The rear base shell of a delivery robot is a 3 mm ABS forming without bosses. This piece joins its lower edge to the underside of the chassis.

Datum: the robot's axis; x left, y back, in mm.
- Chassis: M4 threads at (±80, 229) and (±168, 182), reached from below.
- Shell: at the chassis underside its inner wall is a rounded outline, 239 to each side and 249 to the back, with corners of about 196 radius. Below that it leans inward by about 0.18 for each millimetre.
- Keep clear of caster plates, 56 square with corners of 6 radius, at (±98, 178); posts of 14 diameter at (0, 208) and (±187, 158); and floor sensors that reach y = 222.5 at x = ±60.
- Load: a 100 N knock on the shell.
- The shell must come off for service.
- 1,000 a year.

I rout a flat bow from 5 mm ABS sheet, with a tapered cutter for its outer edge, and bond it into the shell. A laser would melt the ABS, give off toxic fumes with hydrogen cyanide in them, and leave the edge square. ABS on ABS takes a methacrylate adhesive well, and the two expand alike. The outer edge follows the wall with 0.1 mm for the adhesive and is bevelled to its lean of about 10 degrees, so the bond is a full face and not a line. Some 450 mm of edge, 5 mm high, gives over 2,000 mm² of bond; 100 N is then about 0.05 MPa.

The bow is 22 mm wide. That leaves the screws enough material on both sides and passes the caster plates' corners by just over 1 mm. It ends at y = 167, 2 mm behind the outer posts.

Four 4.5 mm holes take M4 screws from below, so the shell comes off without touching the bond.

CAD program (build123d, mm):

```python
"""Back foot rib."""

import math
from functools import cache
from build123d import *

WALL = 3                    # thermoformed ABS
BOND = 0.1                  # adhesive line
RIB = 5                     # ribs that are bonded into the shells
PRONG, BARB = (17, 4), 0.5  # a rib's snap fork: length and width of a prong
BASE_ROWS = [(64, 236, 244, 244, 195), (80, 241, 251, 251, 199), (104, 244, 254, 254, 201), (140, 240, 251, 251, 202), (185, 226, 242, 242, 205),
             (230, 218, 234, 234, 208), (275, 224, 232, 232, 210), (315, 226, 232, 231, 211), (350, 225, 231, 228, 210), (368, 224, 226, 226, 208),
             (380, 223, 217, 225, 206), (394, 222, 204, 223, 203)]
CHASSIS_Z = 88
CLEAR = {3: 3.4, 4: 4.5, 5: 5.5, 6: 6.6}
FAR = 600


def plan(half, front, back, corner, less=0):
    """A rounded outline seen from above."""
    with BuildSketch() as s:
        with Locations((0, (back - front) / 2)):
            RectangleRounded(2 * (half - less), front + back - 2 * less, corner - less)
    return s.sketch


def rect(u0, u1, v0, v1, corner=0):
    with BuildSketch() as s:
        with Locations(((u0 + u1) / 2, (v0 + v1) / 2)):
            if corner:
                RectangleRounded(abs(u1 - u0), abs(v1 - v0), corner)
            else:
                Rectangle(abs(u1 - u0), abs(v1 - v0))
    return s.sketch


def outline(*corners):
    """A polygon; a corner with a third number is rounded to that radius."""
    turning = sum(a[0] * b[1] - b[0] * a[1] for a, b in zip(corners, corners[1:] + corners[:1]))
    with BuildSketch() as s:
        with BuildLine():
            Polyline(*[c[:2] for c in corners[::1 if turning > 0 else -1]], close=True)
        make_face()
        for u, v, radius in [c for c in corners if len(c) > 2]:
            fillet(s.vertices().sort_by_distance((u, v, 0))[0], radius)
    return s.sketch


def discs(places, d):
    with BuildSketch() as s:
        with Locations(*places):
            Circle(d / 2)
    return s.sketch


def slots(places, length, width, angle=0):
    with BuildSketch() as s:
        with Locations(*places):
            SlotOverall(length, width, rotation=angle)
    return s.sketch


def both(*places):
    """The places and their mirror images across the centre line."""
    return [(side * u, v) for u, v in places for side in (1, -1)]


def inset_row(row, slopes, inset):
    """The section that lies `inset` under the skin, square to its slope."""
    z, half, front, back, corner = row
    side, fore, aft = (inset * math.hypot(1, s) for s in slopes[:3])
    diagonal = (slopes[0] + (slopes[1] + slopes[2]) / 2 - 2 * slopes[3]) / math.sqrt(2) + slopes[3]
    rounding = ((side + (fore + aft) / 2) / math.sqrt(2) - inset * math.hypot(1, diagonal)) / (math.sqrt(2) - 1)
    return z, half - side, front - fore, back - aft, corner - rounding


def even_rows(rows, count, inset):
    """Sections at even steps, on curves through the rows that never overshoot them."""
    rates = [[(q - p) / (b[0] - a[0]) for p, q in zip(a[1:], b[1:])] for a, b in zip(rows, rows[1:])]
    ends = [rates[0], *([2 * p * q / (p + q) if p * q > 0 else 0 for p, q in zip(a, b)] for a, b in zip(rates, rates[1:])), rates[-1]]
    out = []
    for i in range(count):
        z = rows[0][0] + (rows[-1][0] - rows[0][0]) * i / (count - 1)
        k = max(j for j in range(len(rows) - 1) if rows[j][0] <= z)
        h = rows[k + 1][0] - rows[k][0]
        t = (z - rows[k][0]) / h
        spans = list(zip(rows[k][1:], rows[k + 1][1:], ends[k], ends[k + 1]))
        sizes = [(1 + 2 * t) * (1 - t) ** 2 * a + t * (1 - t) ** 2 * h * p + t * t * (3 - 2 * t) * b + t * t * (t - 1) * h * q for a, b, p, q in spans]
        slopes = [6 * t * (1 - t) * (b - a) / h + (1 - t) * (1 - 3 * t) * p + t * (3 * t - 2) * q for a, b, p, q in spans]
        out.append(inset_row((z, *sizes), slopes, inset))
    return out


def lofted(rows):
    with BuildPart() as p:
        for z, *sizes in rows:
            with BuildSketch(Plane.XY.offset(z)):
                add(plan(*sizes))
        loft(ruled=len(rows) == 2)
    return p.part


@cache
def base_body(inset=0):
    return lofted(even_rows(BASE_ROWS, 23, inset))


def around(centre, radius, *degrees):
    """Places on the left front corner's arc, by their angle from straight ahead."""
    return [(round(centre[0] + radius * math.sin(math.radians(a))), round(-centre[1] - radius * math.cos(math.radians(a)))) for a in degrees]


def aft(places):
    return [(x, -y) for x, y in places]


BACK_LOW = aft(both(*around((42, 52), 181, 12, 44)))


@cache
def room_plan(body, inset, z):
    """A shell's inner outline at a height."""
    face = body(inset).intersect(Face.make_rect(FAR, FAR, Plane.XY.offset(z))).faces()[0]
    box = face.bounding_box()
    return box.max.X, -box.min.Y, box.max.Y, math.sqrt((box.size.X * box.size.Y - face.area) / (4 - math.pi))


PIN_HEAD = 7
PIN_HOLE = PIN_HEAD + 0.4


def snap_fork(pin, degrees, head):
    """What is cut away round a tongue and two barbed prongs, which clip on a screw's head; it is drawn off toward `degrees`."""
    r, (length, width), slit, play = head / 2, PRONG, 1.5, 0.2
    tip, side = -math.sqrt(r ** 2 - (r - BARB) ** 2) - 0.3, r + play
    half = [(r + play / 2, side - slit), (length, side - slit), (length, side), (tip + 1.4, side), (tip, r - BARB), (tip - 5, r + 1), (-30, r + 1)]
    with BuildSketch() as s:
        with Locations(Location(pin, degrees)):
            add(outline(*half, *aft(half)[::-1]))
            for way in (1, -1):
                add(rect(-30, length, way * (side + width), way * (side + width + slit)))
    return s.sketch


FOOT_RIB_W, FOOT_RIB_END = 22, 167      # clear of the casters' plates and the bumper's posts
body = base_body
z = CHASSIS_Z - RIB
width = FOOT_RIB_W
part = (-FAR, FAR, FOOT_RIB_END, FAR)
holes = BACK_LOW
d = CLEAR[4]
inset = WALL
pins = ()
way = (0, 1)
snaps = False
bevel = True

low, high = (room_plan(body, inset, level) for level in (z, z + RIB))
least, degrees = min(low, high, key=lambda sizes: plan(*sizes).area), math.degrees(math.atan2(way[1], way[0]))
with BuildPart() as p:
    with BuildSketch(Plane.XY.offset(z)):
        add(plan(*least, less=-RIB if bevel else BOND))
        add(plan(*least, less=width), mode=Mode.SUBTRACT)
        add(rect(*part), mode=Mode.INTERSECT)
        if holes:
            add(discs(holes, d), mode=Mode.SUBTRACT)
        for pin in pins:
            middle = Vector(pin) - Vector(way).normalized() * 15
            add(snap_fork(pin, degrees, PIN_HEAD) if snaps else slots([middle], 30 + PIN_HOLE, PIN_HOLE, degrees), mode=Mode.SUBTRACT)
    extrude(amount=RIB, dir=(0, 0, 1))
    if bevel:
        add(lofted([(level, *(size - BOND for size in sizes)) for level, sizes in ((z, low), (z + RIB, high))]), mode=Mode.INTERSECT)

result = p.part
```
